This plate covers the displays of a 48 mm timer and carries its 260 degree, 60-division scale, out to radius 17.5. Positions are x, y from the knob's axis; heights are from the panel.

- Recess 46.6 x 44.9, floor at 5.0; a 0.1 film on top must end flush at 6.0.
- Knob spindle: 8.8 diameter, running.
- Selector heads: 4.0 diameter at (±17, -17) and (16.5, 15.7). Their 5.2 shoulders press lightly from behind.
- Openings: seven numerals, 3.3 x 2.6, on radius 12.6 over 250 degrees, centred at the top; unit 4.8 x 3.2 at (0, -12.6); mode 3.3 x 2.8 at (16.5, 19.9); clearance for lamp lenses 4 x 2 at (-14.9, 18) and (-18.9, 14).
- Deck behind: rear face at 1.1, 1.8 holes at (19.3, -9) and each quarter turn from there.
- A loose gear at (8.8, -16.4), radius 4.25, top at 3.8, must be kept down; its 4.4 hub rises to 4.2.

200,000 a year, assembled from the front.

Between the recess floor and the film there is 0.9 mm, and that is the plate's thickness. It is moulded in PC-ABS, so all openings and the scale come from the tool. The ticks are 0.15 mm deep and leave 0.75 mm behind them; the film covers them.

The plate is also a bearing. The spindle's hole is 9.0 mm and the selectors' are 4.2 mm, 0.2 mm over their shafts. The selector holes are smaller than the 5.2 mm shoulders, which therefore stop against the plate.

Screws would add parts and need thicker bosses among the displays. Four 1.6 mm pegs pass through the deck instead and are heat-staked behind it into heads 2.6 mm across and 0.6 mm high.

One more stub, 1.6 mm in diameter, ends 0.15 mm above the loose gear's teeth. It stands 3.4 mm off the gear's axis, so it clears the raised hub.

CAD program (CadQuery, mm):

```python
"""Face plate."""

import math

import cadquery as cq

DRAFT = 0.5
PLAY = 0.2  # across a moulded running fit
FRONT_Z = 6
FACE_W, FACE_H, FACE_R = 46.4, 44.7, 0.2
FACE_Z, FILM_T = 5, 0.1
FACE_TOP = FRONT_Z - FILM_T
WINDOW_R, NUMERAL_SWEEP, NUMERALS = 12.6, 250, 7
NUMERAL_WINDOW, UNIT_WINDOW = (3.3, 2.6, 0.3), (4.8, 3.2, 0.8)  # width, height, corner
MODE_WINDOW, MODE_WINDOW_UP = (3.3, 2.8, 0.7), 4.2
SWEEP, DIVISIONS, MAJOR = 260, 60, 5
TICK_R, TICK_DEPTH, LONG_TICK, SHORT_TICK = 17.5, 0.15, (2.5, 0.5), (1.9, 0.3)
LAMPS, LAMP_W, LAMP_H = [(-14.9, 18), (-18.9, 14)], 4, 2
PEG_AT, PEG_D, PEG_HEAD_D, PEG_HEAD_H = (19.3, -9), 1.6, 2.6, 0.6  # four pegs, heat-staked behind the deck
JOURNAL_D = 8.8
DECK_Z = 1.1
SCALE_AT, UNIT_AT, MODE_AT = cq.Vector(-17, -17), cq.Vector(17, -17), cq.Vector(16.5, 15.7)
SELECTORS = [SCALE_AT, UNIT_AT, MODE_AT]
HEAD_HOLE = 4.2
MODULE = 0.5
PINION_TEETH, IDLER_TEETH = 18, 15  # gear on the selector at UNIT_AT, and the loose gear that it drives
WHEEL_WAY = 176
KEEPER_R = 3.4
KEEPER_Z = 3.95


def polar(radius, angle):
    return cq.Vector(radius * math.cos(math.radians(angle)), radius * math.sin(math.radians(angle)))


IDLER_AT = UNIT_AT + polar(MODULE * (PINION_TEETH + IDLER_TEETH) / 2, WHEEL_WAY)
FACE_HOLES = [(cq.Vector(), JOURNAL_D + PLAY), *[(at, HEAD_HOLE) for at in SELECTORS]]


def level(z):
    return cq.Workplane("XY", origin=(0, 0, z))


def rounded_blocks(points, width, height, corner):
    """Blocks as thick as the face, with rounded corners."""
    return (
        level(FACE_Z)
        .pushPoints(points)
        .rect(width, height)
        .extrude(FACE_TOP - FACE_Z)
        .edges("|Z")
        .fillet(corner)
    )


staked = True

plate = rounded_blocks([(0, 0)], FACE_W, FACE_H, FACE_R)
for at, diameter in FACE_HOLES:
    plate = plate.cut(level(FACE_Z).pushPoints([at]).circle(diameter / 2).extrude(FACE_TOP - FACE_Z))

numerals = [
    polar(WINDOW_R, 90 - NUMERAL_SWEEP / 2 + i * NUMERAL_SWEEP / (NUMERALS - 1)) for i in range(NUMERALS)
]
plate = (
    plate.cut(rounded_blocks(numerals, *NUMERAL_WINDOW))
    .cut(rounded_blocks([(0, -WINDOW_R)], *UNIT_WINDOW))
    .cut(rounded_blocks([MODE_AT + cq.Vector(0, MODE_WINDOW_UP)], *MODE_WINDOW))
    .cut(level(FACE_Z).pushPoints(LAMPS).slot2D(LAMP_W + PLAY, LAMP_H + PLAY).extrude(FACE_TOP - FACE_Z))
)

# ticks; the first interval is only halved
divisions = (0, MAJOR / 2, *range(MAJOR, DIVISIONS + 1))
for (length, width), ks in (
    (LONG_TICK, [k for k in divisions if k % MAJOR == 0]),
    (SHORT_TICK, [k for k in divisions if k % MAJOR]),
):
    places = [
        cq.Location((0, 0, 0), (0, 0, 1), 90 + SWEEP / 2 - k * SWEEP / DIVISIONS)
        * cq.Location((TICK_R - length / 2, 0, 0))
        for k in ks
    ]
    plate = plate.cut(level(FACE_TOP).pushPoints(places).rect(length, width).extrude(-TICK_DEPTH))

keeper = (
    level(FACE_Z)
    .pushPoints([IDLER_AT - cq.Vector(0, KEEPER_R)])
    .circle(PEG_D / 2)
    .extrude(KEEPER_Z - FACE_Z, taper=DRAFT)
)
plate = plate.union(keeper)

x, y = PEG_AT
pegs_at = [(x, y), (-y, x), (-x, -y), (y, -x)]
pegs = (
    level(FACE_Z)
    .pushPoints(pegs_at)
    .circle(PEG_D / 2)
    .extrude(DECK_Z - FACE_Z - PEG_HEAD_H * (1 if staked else (PEG_HEAD_D / PEG_D) ** 2), taper=DRAFT)
)
plate = plate.union(pegs)
if staked:
    plate = plate.union(level(DECK_Z).pushPoints(pegs_at).circle(PEG_HEAD_D / 2).extrude(-PEG_HEAD_H))

result = plate
```
